Two jobs in one place: carry the neck of an actuator's shaft where it leaves the cylinder, and stop two piston arms from leaning in toward that shaft. 10,000 a year, greased, -20 to +80 °C.

Datum: crossing of shaft axis and bore axis; Z up, Y along the 54 mm bore. The roof has an 18.4 mm hole on the shaft's axis; a shaft seal sits in it from Z 30.4 upward. The shaft narrows from 18.4 mm at Z 7.5 to 15.93 at Z 8.7 and stays so. It turns 90 degrees and enters from below. A lever turns below Z 7.5 and may push upward. The arms' faces run along Y at X ±10.5, each pressing inward with up to 1,010 N. The piece comes in along the bore, then up, and has to stay there unaided.

I mould both jobs as one acetal piece: a frame between the arms with a spigot on top. The spigot is 18.5 mm across, pressed into the 18.4 hole, so the guide hangs in place while the rest goes in. The frame's top is curved to the cylinder's roof. That saddle holds it square and passes any upward push from the lever into the housing.

The top 6 mm of the bore is the bearing. It is moulded at 16.2 mm and the press closes it to about 16.1, which leaves 0.17 mm on the neck. Below that it opens with draft, and a 1 mm mouth clears the shaft's cone. One core pin forms the whole bore, so no seam crosses the bearing.

The frame is 20.7 mm wide and 31 long, with 0.15 mm of play at each arm. Its ends are cored to 2.2 mm walls against sink marks. The underside stands 0.4 mm above the lever.

The part in CadQuery (millimetres):

```python
"""Upper guide. It saddles on the cylinder's roof, and its spigot in the top wall is the shaft's upper bearing.

Here z = 0 is the guide's underside, 7.9 above the crossing of shaft axis and bore axis; x and y are as in the brief.
"""

from math import radians, tan
import cadquery as cq

LEAD_IN = 0.5
SMALL_LEAD_IN = 0.3
BODY_W = 70.4
THICK_SIDE = 37.7  # from the housing's underside up to the bore's axis
AXIS_Z = THICK_SIDE
BORE_D = 54
SPOTFACE_DEPTH = 0.4
SPOTFACE_Z = BODY_W - SPOTFACE_DEPTH
GLAND_D, GLAND_DEPTH = 18.4, 1.9  # one bore for the upper bearing and the seal above it
GLAND_FLOOR = SPOTFACE_Z - GLAND_DEPTH
YOKE_T = 15
NECK_D = 16
GUIDE_FACE = 10.5  # the arms' distance from the shaft's axis
GUIDE_L, GUIDE_H, GUIDE_WALL, GUIDE_CORNER_R, GUIDE_DRAFT = 31, 8.7, 2.2, 4, 0.5
GUIDE_BLEND = 0.8
GUIDE_PLAY = 0.3
END_PLAY = 0.4
GUIDE_Z = YOKE_T / 2 + END_PLAY  # from the bore's axis
BEARING_L, BEARING_PRESS, BEARING_BORE = 6, 0.1, NECK_D + 0.2  # as moulded; the press closes the bore by about as much


def slope(angle):
    return tan(radians(angle))


def turned(profile):
    """A solid of revolution about z from points (radius, z)."""
    return cq.Workplane("XZ").polyline(profile).close().revolve(360, (0, 0), (0, 1))


def guide_frame(bore):
    """A frame round the shaft, out to the cylinder's wall; the piston arms slide on its two flats."""
    width, height = 2 * GUIDE_FACE - GUIDE_PLAY, BORE_D / 2  # the cylinder's wall trims the height
    outline = cq.Sketch().rect(width, GUIDE_L).vertices().fillet(GUIDE_CORNER_R).reset()
    wall = cq.Workplane("XZ", origin=(0, 0, -GUIDE_Z)).circle(BORE_D / 2).extrude(GUIDE_L, both=True)
    frame = cq.Workplane("XY").placeSketch(outline).extrude(height, taper=GUIDE_DRAFT).intersect(wall)
    # both ends are cored to an even wall
    reach = bore / 2 + GUIDE_BLEND
    cores = (
        cq.Sketch()
        .rect(width - 2 * GUIDE_WALL, GUIDE_L - 2 * GUIDE_WALL)
        .vertices()
        .fillet(GUIDE_CORNER_R - GUIDE_WALL)
        .reset()
        .circle(bore / 2 + GUIDE_WALL, mode="s")
        .reset()
        .vertices(cq.selectors.BoxSelector((-width, -reach, -1), (width, reach, 1)))
        .fillet(GUIDE_BLEND)
        .reset()
    )
    return frame.cut(cq.Workplane("XY").placeSketch(cores).extrude(height, taper=-GUIDE_DRAFT))


bore, spigot, top = BEARING_BORE / 2, (GLAND_D + BEARING_PRESS) / 2, GLAND_FLOOR - AXIS_Z - GUIDE_Z
frame, mouth = guide_frame(BEARING_BORE), bore + (top - BEARING_L) * slope(GUIDE_DRAFT)

result = (
    frame
    .union(turned([(0, GUIDE_H), (spigot, GUIDE_H), (spigot, top - LEAD_IN), (spigot - SMALL_LEAD_IN, top), (0, top)]))
    .cut(turned([(0, 0), (mouth + 2 * LEAD_IN, 0), (mouth, 2 * LEAD_IN), (bore, top - BEARING_L), (bore, top), (0, top)]))
)
```
